Two vertical pins, one above the other, let a roller's halves steer. For each pin, one of these pieces joins a bearing boss to the upright hitch plate. We build 30 machines a year with two each: 60 pieces.

Datum: the steering axis, at the piece's mid-height.

- Boss: steel, 180 mm outside diameter, 76 mm long, on the axis.
- Hitch plate: flat rear face 137.9 mm from the axis.
- Bolt heads on that face, 35 mm over their corners, sit 184 mm to either side and must stay reachable.
- The piece swings 35 degrees each way inside a fork with a 90 mm gap. A cross wall stands 160 mm beyond the axis.
- Worst load: with one wheel off the ground, 52 kN m of roll is shared by the two pins, 380 mm apart, which gives 137 kN sideways on each.

Sideways load at the boss bends this ear about its root: 137 kN x 0.138 m = 18.9 kN m. A flat plate lying in the plane of that force is the stiffest simple answer, so I plasma-cut it from 38.1 mm S355. The root is 280 mm wide, and the stress is 18.9 kN m / (38.1 x 280² / 6) = 38 MPa. A wider root would crowd the bolt heads, which begin about 167 mm from the middle.

The outer end has a 128 mm radius. It leaves 38 mm of plate round the boss, where the load shears two sections at 47 MPa, and it passes the cross wall with 32 mm to spare. The hole is 180.2 mm, so the boss slides in and is welded all round. In plate this thick, plasma leaves a hole tapered and off size by a millimetre or so, which is more than that gap, so I cut it at 174 mm and bore it to size. In the 90 mm fork the plate has 26 mm free above and below.

The model, in FreeCAD:

```python
"""Hitch ear. The origin is on the steering axis, at the plate's underside; x runs toward the hitch plate."""

import math
import FreeCAD as App
import Part
from FreeCAD import Vector


def sin(a):
    return math.sin(math.radians(a))


def cos(a):
    return math.cos(math.radians(a))


T38 = 38.1
FIT_UP = 0.1  # gap at a round welded seam
PIVOT_X = 1600
BEAM_BACK = 1350
SLEW_H = 80
SLEW_SEAT = 3
HITCH_X = BEAM_BACK + SLEW_H - 2 * SLEW_SEAT
HITCH_BACK = HITCH_X + T38
BOSS_D = 180


def eye_outline(radius, reach, half_base):
    """A lug: round about the origin, with flanks that run straight to a base at x = reach."""
    turn = math.degrees(math.atan2(half_base, reach) + math.acos(radius / math.hypot(reach, half_base)))
    x, y = radius * cos(turn), radius * sin(turn)
    flanks = Part.makePolygon([
        Vector(x, -y, 0),
        Vector(reach, -half_base, 0),
        Vector(reach, half_base, 0),
        Vector(x, y, 0),
    ])
    arc = Part.Arc(Vector(x, y, 0), Vector(-radius, 0, 0), Vector(x, -y, 0)).toShape()
    return Part.Face(Part.Wire(flanks.Edges + [arc]))


ear = eye_outline(128, PIVOT_X - HITCH_BACK, 140).extrude(Vector(0, 0, T38))
ear = ear.cut(Part.makeCylinder(BOSS_D / 2 + FIT_UP, T38))

result = ear
Part.show(result)
```
